Inside a vacuum chamber this part carries a 2,000 rpm spindle over a 90 mm well; heights count from the chamber's floor. The spindle's two bearings, 15 x 32 x 9 mm, stand with the lower one's underside at −4.2 mm and the upper one's top at 26.8 mm, a 1 mm wave washer and a 32 mm circlip above them; a 44 mm collar turns from 33.3 mm up, and an 84 mm magnet disc below −16.7 mm, with a 19 mm boss up to the lower bearing. The floor has an O-ring groove from 47.5 to 51.5 mm radius and three M5 threads at 57 mm. About 55 N press down on the bearings, liquid 10 mm deep on the floor must stay out, yet air in the well must escape when pumping starts; 300 a year, in solvent vapour.

Both bearings must share one axis, so the part is turned from 6061 aluminium with a single straight bore of 32.02 mm, cut in one chucking. The lower outer ring stands on a 2 mm lip with a 28 mm opening, which lets the magnet disc's boss through. The rings slide in the bore, so the wave washer can preload them; a 33.7 mm groove holds the circlip.

A spigot of 89.9 mm centres the part in the well. The flange, 130 mm wide and 6 mm thick, covers the O-ring and takes the screws outside it.

Air leaves through two 2.5 mm holes up the hub's wall into a 3 mm cross hole. The lower edge of that hole is 13.3 mm above the floor, clear of the liquid, and it also vents the room between the bearings. The hub is 48 mm thick to hold these passages, and ends 1.5 mm below the collar.

The part in CadQuery (millimetres):

```python
"""Bearing plate. Z points up from the lower bearing's underside, 4.2 mm below the chamber's floor."""

import cadquery as cq

CLEAR = {3: 3.4, 4: 4.5, 5: 5.5}  # screw holes
WELL = 140
WELL_R = 45
BOSS_H = 12
PAN_T = 13
PLATE_SCREW_R = 57
PAN = WELL + BOSS_H + PAN_T
AIR_GAP = 0.8
CARRIER_L = 18.5
MAGNET_PROUD = 1.5
BEARING_D = 32
BEARING_TOP = 31
HUB_D = 48
HUB_L = 36
OUTER_SEAT = BEARING_D + 0.02
WAVE_H = 1
CIRCLIP_Z, CIRCLIP_GROOVE = BEARING_TOP + WAVE_H, (33.7, 1.3)  # for DIN 472 32
PLATE_D, PLATE_T, BREATHER_D, BREATHER_R, BREATHER_Z = 130, 6, 3, 20, 19
CARRIER_GAP = AIR_GAP + MAGNET_PROUD
HUB_Z = WELL + CARRIER_GAP + CARRIER_L

SPIGOT, HUB_LIP = PAN - HUB_Z, 2
PLATE_OUTSIDE = [(WELL_R - 0.55, -HUB_LIP), (WELL_R - 0.05, 0.5 - HUB_LIP), (WELL_R - 0.05, SPIGOT), (PLATE_D / 2, SPIGOT), (PLATE_D / 2, SPIGOT + PLATE_T),
                 (HUB_D / 2, SPIGOT + PLATE_T), (HUB_D / 2, HUB_L - 1), (HUB_D / 2 - 1, HUB_L)]
HUB_BORE = BEARING_D - 4
PLATE_INSIDE = [(OUTER_SEAT / 2 + 0.5, HUB_L), (OUTER_SEAT / 2, HUB_L - 0.5), (OUTER_SEAT / 2, 0), (HUB_BORE / 2, 0), (HUB_BORE / 2, -HUB_LIP)]

plate = cq.Workplane("XZ").polyline(PLATE_OUTSIDE + PLATE_INSIDE).close().revolve(360, (0, 0, 0), (0, 1, 0))

circlip_groove = cq.Workplane("XY", origin=(0, 0, CIRCLIP_Z)).circle(CIRCLIP_GROOVE[0] / 2).extrude(CIRCLIP_GROOVE[1])

plate_screws = (
    cq.Workplane("XY", origin=(0, 0, SPIGOT + PLATE_T))
    .polarArray(PLATE_SCREW_R, 0, 360, 3)
    .circle(CLEAR[5] / 2)
    .extrude(7, both=True)
)

# The well and the room between the bearings breathe through the hub's side, above liquid 10 mm deep on the chamber's floor
breather = cq.Workplane("YZ", origin=(0, 0, BREATHER_Z)).circle(BREATHER_D / 2).extrude(HUB_D, both=True)
risers = (
    cq.Workplane("XY", origin=(0, 0, -HUB_LIP))
    .pushPoints([(BREATHER_R, 0), (-BREATHER_R, 0)])
    .circle((BREATHER_D - 0.5) / 2)
    .extrude(BREATHER_Z + HUB_LIP)
)

result = plate.cut(circlip_groove).cut(plate_screws).cut(breather).cut(risers)
```
